This is the fixed internal gear of a servo actuator. It also joins two housings and seats the output bearings.

Datum: rear joint face, z = 0.
- Three planets, 45 teeth, module 0.8, 20°, 18 mm wide, orbit at 25.2 mm radius, centred at z = 26.
- Gear cover at z = 0, with a spigot 98.345 mm across and 4.5 long.
- Front housing at z = 28, bore 98.375.
- Bearing cups, 98.425 outside and 9.5 long: the rear one backs on z = 15.5, the front one on z = 36.5.
- Sixteen M4 screws pass through at 52.75 mm radius, every 22.5° from 11.25°. On the same radius, 4 mm dowels at 0 and 180° key the front housing, and a 3 mm pin at 90° keys the cover.

Peak torque is 246 Nm; each bearing can push 7.2 kN sideways. Oil inside, splashes outside. Stay within 130 mm diameter. We need 400 a year.

The planets' pitch radius is 18 mm, so the ring's is 25.2 + 18 = 43.2 mm: 108 teeth. Each mesh carries 246/(3 × 0.0432) = 1.9 kN.

I turn it from 42CrMo4 tube already tempered to 32 HRC and broach the teeth in that state. No quench follows, so the ring stays round.

The teeth fill the 21 mm between the two cup faces. Their 1 mm end chamfers leave 19 mm of full height for planets 18 mm wide. The roots have a 0.28 mm radius.

The rear cup seat also receives the cover's spigot, so one ground bore centres both. In front, a ground 98.345 mm spigot enters the housing. Its O-ring groove leaves 3.8 mm of steel behind the tooth roots.

The body is 114 mm across, which keeps 2.1 mm outside the 4.3 mm screw holes. The holes for the dowels and the pin are blind.

The part in CadQuery (millimetres):

```python
"""Ring gear."""

import math
import cadquery as cq

SLIP = 0.03  # off a spigot that slides into its register
HEAVY_PRESS = 0.05  # off the bore that a bearing cup is pressed into
EDGE, LEAD = 0.3, 0.6  # a broken edge, a lead-in chamfer
DRILL_POINT = 140
RUN_OUT = 0.6
GROOVE_W = 2
GROOVE_DEPTH = 1.15
CLOCK_D, CLOCK_L = 3, 8  # the pin that keys the gear cover
RING_BODY_H = 28
PRESSURE_ANGLE = 20
OUT_MODULE = 0.8
OUT_RING_Z = 108
THINNING = 0.003  # off each tooth's thickness
RING_ROOT = 0.35  # radius in the ring's roots, in modules
RING_ADDENDUM = 0.8  # short, so that the ring's tips stay out of the planets' root fillets
TAPER_OD = 98.425
CUP_SEAT_D = TAPER_OD - HEAVY_PRESS
GEAR_SCREWS = 16
GEAR_SCREW_R = 52.75
GEAR_SCREW_ANGLES = [(k + 0.5) * 360 / GEAR_SCREWS for k in range(GEAR_SCREWS)]
GEAR_DOWEL_D, GEAR_DOWEL_L, GEAR_DOWEL_ANGLES = 4, 10, (0, 180)
GEAR_DOWEL_DEPTH = GEAR_DOWEL_L / 2 + 0.5
RING_BODY_D, RING_TEETH_FROM, RING_TEETH_TO, RING_GROOVE, RING_CLOCK_ANGLE = 114, 15.5, 36.5, 31, 90
RING_SPIGOT_D = CUP_SEAT_D - SLIP
RING_TIP_D = OUT_MODULE * (OUT_RING_Z - 2 * RING_ADDENDUM)
RING_SCREW_HOLE, BAND_CLOCK_DEPTH = 4.3, 2.8
RING_CLOCK_DEPTH = CLOCK_L + 0.6 - BAND_CLOCK_DEPTH
RING_OUTSIDE = [(RING_BODY_D, 0, 0.5), (RING_BODY_D, RING_BODY_H, EDGE), (RING_SPIGOT_D, RING_BODY_H), (RING_SPIGOT_D, RING_TEETH_TO, LEAD)]
RING_INSIDE = [(CUP_SEAT_D, 0, LEAD), (CUP_SEAT_D, RING_TEETH_FROM), (RING_TIP_D, RING_TEETH_FROM, 1), (RING_TIP_D, RING_TEETH_TO, 1)]


def polar(r, angle):
    return r * math.cos(math.radians(angle)), r * math.sin(math.radians(angle))


def circle(r, angles):
    return [polar(r, a) for a in angles]


def chamfered(rows):
    """The corners (radius, height) of a closed turned outline, with its chamfers cut."""
    points = [cq.Vector(row[0] / 2, row[1]) for row in rows]
    corners = []
    for k, row in enumerate(rows):
        sides = (points[k - 1], points[(k + 1) % len(rows)])
        corners += [points[k] + (side - points[k]).normalized() * row[2] for side in sides] if len(row) > 2 else [points[k]]
    return [(p.x, p.y) for p in corners]


def turned(outside, inside):
    """A piece revolved about Z from its rows (diameter, height, chamfer)."""
    return cq.Workplane("XZ").polyline(chamfered(outside + inside[::-1])).close().revolve(360, (0, 0, 0), (0, 1, 0))


def seal_groove(spigot_d, z):
    outer, inner = spigot_d + 1, spigot_d - 2 * GROOVE_DEPTH
    return turned([(outer, z), (outer, z + GROOVE_W)], [(inner, z), (inner, z + GROOVE_W)])


def pilot_drill(d):
    return round(d - 0.2, 1)


def point_length(d, point=DRILL_POINT):
    return d / 2 / math.tan(math.radians(point / 2))


def reamed(d, depth, mouth=EDGE):
    """A reamed hole from z = 0 down, which ends in the point of its pilot drill."""
    core, core_depth = pilot_drill(d), depth + RUN_OUT
    rows = [(core, -core_depth), (core, -depth), (d, -depth)] + ([(d, -mouth), (d + 2 * mouth, 0)] if mouth else [(d, 0)])
    return turned(rows, [(0, -core_depth - point_length(core)), (0, 0)])


def flank(module, teeth, shift, thinning, inner, outer, steps=4):
    """Polar points (radius, degrees from the tooth's middle) up an involute flank."""
    alpha = math.radians(PRESSURE_ANGLE)
    base = module * teeth / 2 * math.cos(alpha)
    half = (math.pi / 2 + 2 * shift * math.tan(alpha) - thinning / module) / teeth + math.tan(alpha) - alpha
    low, high = (math.sqrt(max(r / base, 1) ** 2 - 1) for r in (inner, outer))
    rolls = [low + (high - low) * k / steps for k in range(steps + 1)]
    return [(base * math.hypot(1, t), math.degrees(half - t + math.atan(t))) for t in rolls]


def rounded_flank(module, teeth, shift, thinning, inner, outer, corner):
    """Polar points up a flank, and on from its end round the corner's radius to the outer circle."""
    slant = math.cos(math.radians(PRESSURE_ANGLE))
    base = module * teeth / 2 * slant
    side = flank(module, teeth, shift, thinning, inner, math.hypot(base, math.sqrt((outer - corner) ** 2 - base**2) + corner))
    r, angle = flank(module, teeth, shift, thinning + 2 * corner / slant, inner, outer - corner)[-1]
    centre, start, end = (cq.Vector(*polar(*point)) for point in ((r, angle), side[-1], (outer, angle)))
    arc = [centre + (start + (end - start) * (k / 4) - centre).normalized() * corner for k in range(5)]
    return side, [(p.Length, math.degrees(math.atan2(p.y, p.x))) for p in arc]


def gear_outline(module, teeth, shift, thinning, inner, outer, corner):
    """The wire of an involute gear with a tooth at +x, between two radii. Cut from a ring, its rounded corners leave the ring's roots."""
    (side, arc), step = rounded_flank(module, teeth, shift, thinning, inner, outer, corner), 360 / teeth
    edges = []
    for k in range(teeth):
        up, down, up_arc, down_arc = (
            [cq.Vector(*polar(r, k * step + way * a)) for r, a in points] for points in (side, arc) for way in (-1, 1)
        )
        tip = cq.Vector(*polar(outer, k * step))
        gap, next_foot = (cq.Vector(*polar(inner, k * step + a)) for a in (step / 2, step - side[0][1]))
        edges += [
            cq.Edge.makeSpline(up),
            cq.Edge.makeThreePointArc(*up_arc[::2]),
            cq.Edge.makeThreePointArc(up_arc[-1], tip, down_arc[-1]),
            cq.Edge.makeThreePointArc(*down_arc[::-2]),
            cq.Edge.makeSpline(down[::-1]),
            cq.Edge.makeThreePointArc(down[0], gap, next_foot),
        ]
    return cq.Wire.assembleEdges(edges)


OUT_RING_FORM = (OUT_MODULE, OUT_RING_Z, 0, -THINNING, RING_TIP_D / 2 - 0.1, OUT_MODULE * (OUT_RING_Z / 2 + 1.25), OUT_MODULE * RING_ROOT)

ring = turned(RING_OUTSIDE, RING_INSIDE).cut(seal_groove(RING_SPIGOT_D, RING_GROOVE))
ring = ring.cut(
    cq.Workplane("XY").pushPoints(circle(GEAR_SCREW_R, GEAR_SCREW_ANGLES)).circle(RING_SCREW_HOLE / 2).extrude(RING_BODY_H)
)
for x, y in circle(GEAR_SCREW_R, GEAR_DOWEL_ANGLES):
    ring = ring.cut(reamed(GEAR_DOWEL_D, GEAR_DOWEL_DEPTH, 0).translate((x, y, RING_BODY_H)))
ring = ring.cut(
    reamed(CLOCK_D, RING_CLOCK_DEPTH)
    .rotate((0, 0, 0), (1, 0, 0), 180)
    .translate((*polar(GEAR_SCREW_R, RING_CLOCK_ANGLE), 0))
)
ring = ring.cut(cq.Workplane("XY").add(gear_outline(*OUT_RING_FORM)).toPending().extrude(RING_TEETH_TO + 1))

result = ring
```
